A freezer's chamber is cooled through its steel walls by propane that boils in a tube outside them. This part is the tube's first length, round the upper walls. Sizes in mm: x from the middle, y back from the front, z above ground.

- Walls: outer faces x ±236.8 and y 640.8, rear corners R16 outside. The tube must touch them.
- Inlet: a socket, bore 8.1 and 10 deep, takes the tube's end at x 150, y 668, z 1,600; the end points right.
- Outlet: a coupling along x, 9.7 across, with its middle at x 0, y 650.8, z 1,195. Its sockets are 10 deep, with a 1 mm stop between.
- Passes at most 140 apart; none may rise toward the outlet.
- Rail screws stick out 7 at z 1,169, 1,294 and 1,419, at y 145 on the side walls and x ±134 on the rear wall.
- Stay between y 40 and 700. Foam surrounds it.
- Down to -35 °C; up to 15 bar.
- 3,000 a year.

Heat has to flow from the wall into the propane, so I use soft copper, which conducts well, bends easily and can be brazed to the sockets. The tube is 8 mm with a 0.7 mm wall; 15 bar gives 1.5 × 6.6 / 1.4 = 7 MPa.

Between inlet and outlet lie 405 mm of height. Three drops of 135 mm keep the passes within 140 mm, where two would leave 202 mm. Each pass is level, so liquid only ever runs on or down. The passes also miss the rail screws by about 20 mm or more.

The bend radius is 20 mm along the tube's middle: the wall's 16 mm corner plus half a tube. So it touches the wall round the corners too.

The coupling is thicker than the tube and wouldn't fit against the wall. The last stretch therefore bows out by 6 mm through two gentle bends. The inlet leaves the wall at 45°.

The piece is about 5.35 m long, within the 6 m of our bender.

CAD program (CadQuery, mm):

```python
"""Evaporator head."""

import math
import cadquery as cq

THIN = 0.8
ROOM_X = 236
ROOM_Y = (26, 640)
SOCKET = 10
EVAP_D, EVAP_R, EVAP_TOP, EVAP_PITCH, EVAP_ROWS, EVAP_FRONT = 8, 20, 1600, 135, 10, 70
FEED_X = 150
RISER_X = 110
POT_Z = 1050
EVAP_Y, SPLICE_ROWS, SPLICE_OFF, SPLICE_STOP = ROOM_Y[1] + THIN + EVAP_D / 2, (3, 6), 6, 1  # at its couplings the tube stands SPLICE_OFF clear of the wall
TUBE_WALL = 0.7
TAIL_Y = 668


def evaporator_paths():
    """Fed at the top, down the three walls, and up again to the accumulator, so that its low rows trap the liquid at a stop.
    The bender takes 6 m, so three lengths meet in two couplings, which are brazed and leak-tested on the bench"""
    x, y, z, hand = ROOM_X + THIN + EVAP_D / 2, EVAP_Y, EVAP_TOP, -1
    off = TAIL_Y - y  # its ends leave the wall at 45 degrees
    kink = [(30 + SPLICE_OFF / math.tan(math.radians(15)), y), (30, y + SPLICE_OFF), (SPLICE_STOP / 2, y + SPLICE_OFF)]
    paths = [[(FEED_X, TAIL_Y, z), (FEED_X - 35, TAIL_Y, z), (FEED_X - 35 - off, y, z)]]
    for row in range(1, EVAP_ROWS):
        above, z = z, z - EVAP_PITCH
        paths[-1] += [(hand * x, y, above), (hand * x, EVAP_FRONT, above), (hand * x, EVAP_FRONT, z), (hand * x, y, z)]
        if row in SPLICE_ROWS:
            paths[-1] += [(hand * u, v, z) for u, v in kink]
            paths.append([(-hand * u, v, z) for u, v in kink[::-1]])
        hand = -hand
    paths[-1] += [(RISER_X - 45 - off, y, z), (RISER_X - 45, TAIL_Y, z), (RISER_X, TAIL_Y, z), (RISER_X, TAIL_Y, POT_Z + SOCKET)]
    return paths


points = evaporator_paths()[0]
radius = EVAP_R
d = EVAP_D
wall = TUBE_WALL

path = cq.Wire.makePolygon(points).fillet(radius)
start = cq.Plane(origin=points[0], normal=cq.Vector(*points[1]) - cq.Vector(*points[0]))
pipe = cq.Workplane(start).circle(d / 2).circle(d / 2 - wall).sweep(path)

result = pipe
```
